Paper and card up to 0.3 mm thick are cut by this small piece, which a plastic slider carries along a trimmer's bed in both directions. Measured up from its lowest point, the sheet's top lies at 1.4 mm and the slider's plastic begins at 4.3 mm. The slider is moulded round everything above that and offers a web 11 mm long and 2.4 mm thick, with 8 mm of height. Below the sheet it runs in a channel 1.8 mm wide. The push reaches 20 N, and damp or gluey fingers are usual. 50,000 are needed a year.

Damp fingers and a keen edge point to a hardenable stainless steel, 420, in 0.5 mm strip. That leaves 0.65 mm to each wall of the channel. Cutting both ways asks for a symmetrical V: two edges rise at 35 degrees from the point, each ground 12 degrees on both faces, for an included angle of 24 degrees.

Above the V is a 5 mm wide shank. With 20 N at the sheet's lower face, 3.2 mm below the plastic, it sees 20 x 3.2 / 2.08 = 31 MPa, which is little for hardened steel.

At 4.3 mm the blade widens to 8 mm. These shoulders seat it at the right height in the slider's mould. Two 1.2 mm holes let the plastic key through, and at 2.4 times the thickness they are easy to pierce. The blank is stamped soft and hardened, and the edges are ground last so that heat treatment cannot spoil them.

The model, in CadQuery:

```python
"""Blade, drawn lying flat: the origin is its lowest point, and Y runs up the blade."""

from math import cos, radians, sin, tan
import cadquery as cq

BLADE_W, BLADE_H, BLADE_T, BLADE_R, SLOPE, BEVEL = 8, 8.3, 0.5, 0.3, 35, 12
SHANK_W, SHOULDER_Y, KEY_D, KEY_PITCH, KEY_Y = 5, 4.3, 1.2, 3.6, 6.3

s, c, half = sin(radians(SLOPE)), cos(radians(SLOPE)), SHANK_W / 2
run = BLADE_T / tan(radians(BEVEL))

blade = (
    cq.Workplane("XY", origin=(0, 0, -BLADE_T / 2))
    .polyline([(0, 0), (half, half * s / c), (half, SHOULDER_Y), (-half, SHOULDER_Y), (-half, half * s / c)])
    .close()
    .extrude(BLADE_T)
    .moveTo(0, (SHOULDER_Y + BLADE_H) / 2)
    .rect(BLADE_W, BLADE_H - SHOULDER_Y)
    .extrude(BLADE_T)
    .edges("|Z")
    .filter(lambda e: e.Center().y > half)
    .fillet(BLADE_R)
)

keys = (
    cq.Workplane("XY", origin=(0, KEY_Y, -BLADE_T))
    .rarray(KEY_PITCH, 1, 2, 1)
    .circle(KEY_D / 2)
    .extrude(2 * BLADE_T)
)
blade = blade.cut(keys)

for side in (1, -1):  # both edges are bevelled on both faces
    bevel = (
        cq.Workplane(cq.Plane(origin=(0, 0, 0), xDir=(-side * s, c, 0), normal=(side * c, s, 0)))
        .polyline([(0, 0), (run, BLADE_T), (-run, BLADE_T), (-run, -BLADE_T), (run, -BLADE_T)])
        .close()
        .extrude(BLADE_W, both=True)
    )
    blade = blade.cut(bevel)

result = blade
```
